Each finger of a hand-held gripper ends in a replaceable sensing tip, whose body is wanted here: 1,600 a year, one shape for left and right. Taking x outward and y rearward from the finger's pivot and z from the tip's mid-height, the finger ends at y −89.2, and inside it a seat at x 5 receives two M3 screws from outside at y −79, z ±6. The inner face, x −7.4, takes a flush frame 1.5 mm thick, 19.9 wide, from y −90.5 to −125.4, with M2 screws at y −93.6, z ±6.1, a 14 × 19 mm window ending at y −123.8 and a 0.8 mm lamp board behind; a 6 mm square camera at y −91 looks forward onto a 22 × 12 × 0.7 mm mirror sloping 27.5 degrees, and its cable leaves rearward. With 2.3 mm of gel on its face the tip must enter a 25 mm square gap, and a hard squeeze presses it outward with 82 N at y −114.

A camera, a mirror and a lit window have to stay in line inside a thin body that is squeezed hard, so I mill the shell from 6061.

It is 17.4 mm thick and 22 mm high, and with the gel it passes the gap with about 5 and 3 mm to spare. The outer side slopes to a 2.8 mm nose, parallel to the mirror, and leaves 1.2 mm of wall behind it. The chamber is open to the inner face, so one set-up cuts it together with the recesses for frame and lamp board. A ledge in front of the chamber supports the last 0.9 mm of the window. A 3 mm port in the outer side lets the camera be potted in place.

The cable's channel splits the rear end into two tongues, each 5 mm thick and 5.6 high. At the screw holes the moment is at most 82 N × 35 mm = 2,870 N mm, and the stress 2,870 / 21.7 mm³ = 132 MPa, under half the alloy's yield. The M3 threads are cut in the tongues.

The model, in CadQuery:

```python
"""Tip shell."""

import math
import cadquery as cq

BEAM_END = -89.2
TIP_H = 22
TIP_IN = -7.4
TIP_OUT = 10
TIP_END = -127
TIP_KNEE = -99
TIP_END_T = 2.8
TIP_CHAMFER = 2.3
TIP_SCREW_Y = -79
TIP_SCREW_PITCH = 12
TIP_NOSE_R = 1
TIP_PORT_Y, TIP_PORT_D = -93, 3  # the camera is potted through it
TONGUE_IN = 0
TONGUE_OUT = 5
TONGUE_END = -75.3
TONGUE_H = 17.6
TONGUE_R = 2.6
CHANNEL_W, CHAMBER_W, CHAMBER_Y, CHAMBER_FLOOR, TIP_WALL, TIP_R = 6.2, 16.4, (-97.2, -122.8), 7.3, 1.2, 1.6  # the window's front end rests on the shell
FRAME_T = 1.5
FRAME_W = 20.2
FRAME_Y = (-90.4, -125.5)
FRAME_R = 2
FRAME_SCREW = (-93.6, 6.1)
FRAME_THREAD = 4.5
LAMP_BOARD_Y = (-97, -122)
LAMP_BOARD_T = 0.8
CORE = {2: 1.6, 2.5: 2.05, 3: 2.5}


def sin(degrees):
    return math.sin(math.radians(degrees))


def cos(degrees):
    return math.cos(math.radians(degrees))


def tan(degrees):
    return math.tan(math.radians(degrees))


TIP_SLOPE = math.degrees(math.atan2(TIP_OUT - TIP_IN - TIP_END_T, TIP_KNEE - TIP_END))
RAMP_TOP = TIP_KNEE - (TIP_OUT - TIP_WALL / cos(TIP_SLOPE) - CHAMBER_FLOOR) / tan(TIP_SLOPE)
RAMP = cq.Plane(origin=(CHAMBER_FLOOR, RAMP_TOP, 0), xDir=(-sin(TIP_SLOPE), -cos(TIP_SLOPE), 0), normal=(-cos(TIP_SLOPE), sin(TIP_SLOPE), 0))
LAMP_SEAT_DEPTH = FRAME_T + LAMP_BOARD_T + 0.2
TIP_FACE = cq.Plane(origin=(TIP_IN, 0, 0), xDir=(0, 1, 0), normal=(1, 0, 0))


def span(xs, ys, radius=None):
    """A rectangle between two x and two y."""
    center = ((xs[0] + xs[1]) / 2, (ys[0] + ys[1]) / 2)
    sketch = cq.Sketch().push([center]).rect(abs(xs[1] - xs[0]), abs(ys[1] - ys[0])).reset()
    return sketch.vertices().fillet(radius).reset() if radius else sketch


def tapped(d, depth):
    """A blind tapped hole below z = 0: the thread, and three pitches of tap drill under it."""
    thread = cq.Workplane("XY").circle(d / 2).extrude(-depth)
    drill = cq.Workplane("XY").circle(CORE[d] / 2).extrude(-(depth + 3 * (d - CORE[d])))
    return thread.union(drill)


def tip_chamber():
    """Seen on the tip's inner face: the lit chamber and the channel for camera and cable."""
    depth = CHAMBER_FLOOR - TIP_IN
    chamber = cq.Workplane(TIP_FACE).placeSketch(span(CHAMBER_Y, (-CHAMBER_W / 2, CHAMBER_W / 2), TIP_R)).extrude(depth)
    channel = cq.Workplane(TIP_FACE).placeSketch(span((CHAMBER_Y[0], TONGUE_END + 4), (-CHANNEL_W / 2, CHANNEL_W / 2))).extrude(depth)
    return chamber.union(channel).intersect(cq.Workplane(RAMP).rect(100, 100).extrude(50))


def frame_plan():
    return span(FRAME_Y, (-FRAME_W / 2, FRAME_W / 2), FRAME_R)


def lamp_seat():
    """The lamp board's room behind the frame."""
    return span((LAMP_BOARD_Y[1] - 0.2, LAMP_BOARD_Y[0] + 0.3), (-FRAME_W / 2, FRAME_W / 2), TIP_R)


FRAME_SCREWS = [(FRAME_SCREW[0], side * FRAME_SCREW[1]) for side in (1, -1)]

tip = (
    cq.Workplane("XY", origin=(0, 0, -TIP_H / 2))
    .polyline([(TIP_IN, TIP_END), (TIP_IN + TIP_END_T, TIP_END), (TIP_OUT, TIP_KNEE), (TIP_OUT, BEAM_END), (TIP_IN, BEAM_END)])
    .close()
    .extrude(TIP_H)
)

tongue_h = TONGUE_H - 0.2
tongue = (
    cq.Workplane("XY", origin=(0, 0, -tongue_h / 2))
    .polyline([(TIP_IN, BEAM_END - 1), (TIP_OUT, BEAM_END - 1), (TIP_OUT, BEAM_END), (TONGUE_OUT, BEAM_END), (TONGUE_OUT, TONGUE_END),
               (TONGUE_IN, TONGUE_END), (TONGUE_IN, BEAM_END), (TIP_IN, BEAM_END)])
    .close()
    .extrude(tongue_h)
    .edges(cq.selectors.NearestToPointSelector((TONGUE_OUT, BEAM_END, 0)))
    .fillet(TONGUE_R)
    .edges(cq.selectors.NearestToPointSelector((TONGUE_OUT, TONGUE_END, 0)))
    .fillet(0.8)
)

shell = (
    tip.faces("|Z").edges("not (<X or >Y)").chamfer(TIP_CHAMFER)
    .intersect(tip.edges("<X and <Y").fillet(TIP_NOSE_R))
    .union(tongue)
    .cut(cq.Workplane(TIP_FACE).placeSketch(frame_plan()).extrude(FRAME_T))
    .cut(cq.Workplane(TIP_FACE).placeSketch(lamp_seat()).extrude(LAMP_SEAT_DEPTH))
    .cut(tip_chamber())
)

for y, z in FRAME_SCREWS:
    shell = shell.cut(tapped(2, FRAME_THREAD).rotate((0, 0, 0), (0, 1, 0), -90).translate((TIP_IN + FRAME_T, y, z)))

screws = (
    cq.Workplane("YZ", origin=(TONGUE_IN, 0, 0))
    .pushPoints([(TIP_SCREW_Y, k * TIP_SCREW_PITCH / 2) for k in (1, -1)])
    .circle(1.5)
    .extrude(TONGUE_OUT - TONGUE_IN)
)
port = cq.Workplane("YZ", origin=(CHAMBER_FLOOR, TIP_PORT_Y, 0)).circle(TIP_PORT_D / 2).extrude(TIP_OUT - CHAMBER_FLOOR)

result = shell.cut(screws).cut(port)
```
